The jaw turns a toggle's push into grip at a finger. Datum: pivot axis, mid-width; x toward the finger tip, y outward.

- Pivot: a hardened shaft, 3.015 mm where it sits in the jaw, and fixed to it.
- The jaw swings between two flat plates 10.1 mm apart.
- Link: 3.9 mm thick, 1.9 mm eye radius, on a 2 mm pin at x −4.4, y −0.5. It points inward and leans up to 22° either way. The plates keep the pin in.
- Finger: shank 5.94 mm wide, seated at y 2.25, with M3 screws at x 5.5 and 12. Users may also seat a finger on the inner side.

Worst load is 59 N outward on the finger at x 51, balanced by 682 N from the link. Dry air, 5 to 80 °C. Quantity: 2,000 a year.

Width comes from the plates: 10 mm leaves 0.1 mm of side play in all. The body is 7.25 mm thick and reaches from x −7.8 to 15.7, enough to support the finger past its second screw.

Each face has a 6 mm channel, 1 mm deep outside and 1.25 mm inside. Their walls keep a finger straight, so the screws only clamp. The 5 mm between the channel floors is tapped through, so one pair of M3 threads serves both sides.

The heel is a fork with a 4 mm slot. Its pocket ends 2.1 mm from the pin, which clears the eye by 0.2 mm. A relief in the inner face lets the link lean forward.

The small fork walls carry 682 / (2 × 2 × 2.7) = 63 MPa under the pin and the shaft is pressed in, so I use 42CrMo4, milled and nickel plated against rust. The 3 mm shaft bore gives 0.015 mm of interference.

The part in CadQuery (millimetres):

```python
"""Jaw."""

import cadquery as cq

EDGE = 0.2  # edge break
LEAD = 0.3  # lead-in of seats and bores
SCREW = 3
SHAFT = 3
JAW_WIDTH, JAW_TIP, JAW_HEEL, JAW_OUT, JAW_IN = 10, 15.7, -7.8, 3.25, -4
TAPER_X, HEEL_IN, HEEL_RADIUS = -1, -2, 0.8
CHANNEL, CHANNEL_START, CHANNEL_RADIUS = 6, 2, 1.5  # 6 H7 seat for a finger, in both faces
CHANNEL_OUT, CHANNEL_IN = 2.25, -2.75
FINGER_SCREW_X, FINGER_SCREW_PITCH = 5.5, 6.5
SLOT, NOTCH_END = 4, -5.6  # for the link
SLOT_END, SLOT_WALL, SLOT_RADIUS = -2.3, 2.45, 1.25
RELIEF_END, RELIEF_FLOOR = 0, -2.3  # room for the link's swing
HEEL_PIN = (-4.4, -0.5)
PIN = 2  # DIN 5402-3 needle rollers, whose length is never over nominal
PIN_SEAT = PIN  # H7; the rollers are selected to a push fit, and the plates beside the jaw cover both their ends over the whole swing


def plain_hole(body, plane, points, diameter, lead=EDGE):
    """Through holes with a 45 degree lead-in at the plane."""
    return (
        body.copyWorkplane(cq.Workplane(plane))
        .pushPoints(points)
        .cskHole(diameter, diameter + 2 * lead, 90)
    )


def fork_mouth(x):
    """The lead-in of a link's slot that opens toward -x."""
    return (
        cq.Workplane("XZ")
        .polyline([(x, -SLOT / 2 - LEAD), (x + LEAD, -SLOT / 2), (x + LEAD, SLOT / 2), (x, SLOT / 2 + LEAD)])
        .close()
        .extrude(JAW_WIDTH, both=True)
    )


jaw = (
    cq.Workplane("XY")
    .polyline([(JAW_HEEL, HEEL_IN), (TAPER_X, JAW_IN), (JAW_TIP, JAW_IN), (JAW_TIP, JAW_OUT), (JAW_HEEL, JAW_OUT)])
    .close()
    .extrude(JAW_WIDTH / 2, both=True)
)
jaw = jaw.edges("|Z").edges("<X").fillet(HEEL_RADIUS)
jaw = jaw.edges("|Z").edges(">X").chamfer(LEAD)
jaw = jaw.faces("|Z").edges().chamfer(EDGE)

# Finger channels
for floor, way in ((CHANNEL_OUT, 1), (CHANNEL_IN, -1)):
    channel = (
        cq.Workplane("XZ", origin=(CHANNEL_START + JAW_TIP / 2, floor, 0))
        .rect(JAW_TIP, CHANNEL)
        .extrude(-way * CHANNEL)
        .edges("|Y")
        .fillet(CHANNEL_RADIUS)
    )
    jaw = jaw.cut(channel)
jaw = plain_hole(
    jaw,
    cq.Plane.named("ZX", origin=(0, CHANNEL_OUT, 0)),
    [(0, FINGER_SCREW_X + k * FINGER_SCREW_PITCH) for k in (0, 1)],
    SCREW,
)

# Fork for the link: a notch across the heel, a pocket behind it and a relief in the inner face
notch = cq.Workplane("YZ", origin=(NOTCH_END, 0, 0)).rect(JAW_WIDTH, SLOT).extrude(JAW_HEEL)
pocket = (
    cq.Workplane("YZ", origin=(SLOT_END, SLOT_WALL - JAW_WIDTH / 2, 0))
    .rect(JAW_WIDTH, SLOT)
    .extrude(JAW_HEEL)
    .edges("|X")
    .fillet(SLOT_RADIUS)
)
relief = (
    cq.Workplane("XZ", origin=(RELIEF_END - JAW_WIDTH / 2, RELIEF_FLOOR, 0))
    .rect(JAW_WIDTH, SLOT)
    .extrude(-JAW_IN)
    .edges("|Y")
    .fillet(SLOT_RADIUS)
)
jaw = jaw.cut(notch).cut(pocket).cut(relief).cut(fork_mouth(JAW_HEEL))

for way in (1, -1):
    side = cq.Plane(origin=(0, 0, way * JAW_WIDTH / 2), xDir=(1, 0, 0), normal=(0, 0, way))
    jaw = plain_hole(jaw, side, [(0, 0)], SHAFT, LEAD)
    jaw = plain_hole(jaw, side, [(HEEL_PIN[0], way * HEEL_PIN[1])], PIN_SEAT, LEAD)

result = jaw
```
